Two air cylinders hold up the weight of the press's slide. This is their barrel, 48 a year. Heights are from its seat on the steel lower head, whose 6 mm spigot is 239.9 mm across.

The piston is 239.7 mm across and enters from above. Its lip seal is made for a 240 mm cylinder and measures 241.4 mm when free. In service the seal sweeps from 32 to 298 mm, mostly in strokes of 180 mm, 60 times a minute.

The barrel hangs through a 262 mm hole in the roof plate. A steel ring 20 mm thick lies on the roof from 350 to 370 mm and carries it; a lid covers both at 370 mm. Ring and head will be matched to your outside diameter. The air is normally at 5.5 bar, and the safety valve opens at 8 bar.

What matters here is a smooth, round bore under a seal that slides at every stroke. I turn the barrel from S355 tube and hone it to 240 mm. S355 also welds well to the head and the ring.

The outside is 260 mm, which passes the 262 mm roof hole and leaves a 10 mm wall. Pressure hardly loads it: 0.8 N/mm² x 240 / (2 x 10) = 9.6 N/mm² at the safety valve's setting. The thickness serves to keep the tube round while it is chucked, honed and welded.

The barrel is honed before welding, while both ends are open. That alone is not enough. The seal stays 32 mm above the head's joint and 52 mm below the ring, but the piston has only 0.3 mm of play in the bore. It must pass the ring's weld on its way in, and its lower edge, 20 mm below the seal, comes within 12 mm of the head's joint. If the welds draw the bore in by more than that play, the piston jams or scores it. So after welding I hone the barrel again through its open mouth, down to 10 mm above the seat, until it measures 240 mm there too.

Its length of 370 mm brings the top flush with the ring, so that the lid lies flat. A 3 mm chamfer opens the mouth to 246 mm and gathers the 241.4 mm seal as the piston goes in.

The model, in FreeCAD:

```python
"""Balancer barrel. Here z counts from the floor under the press: the barrel's seat on the head is at z = 3450."""

import FreeCAD as App
import Part
from FreeCAD import Vector

LEAD_IN = 3
TOP = 3800
BALANCER_BORE = 240
BALANCER_D = 260
BALANCER_HEAD_Z = (3390, 3450)
BALANCER_FLANGE_T = 20

span = (BALANCER_HEAD_Z[1], TOP + BALANCER_FLANGE_T)
base = Vector(0, 0, span[0])
length = span[1] - span[0]

barrel = Part.makeCylinder(BALANCER_D / 2, length, base)
barrel = barrel.cut(Part.makeCylinder(BALANCER_BORE / 2, length, base))

top_edges = [e for e in barrel.Edges if abs(e.CenterOfMass.z - span[1]) < 0.01]
bore_edge = min(top_edges, key=lambda e: e.Curve.Radius)
barrel = barrel.makeChamfer(LEAD_IN, [bore_edge])

result = barrel
Part.show(result)
```
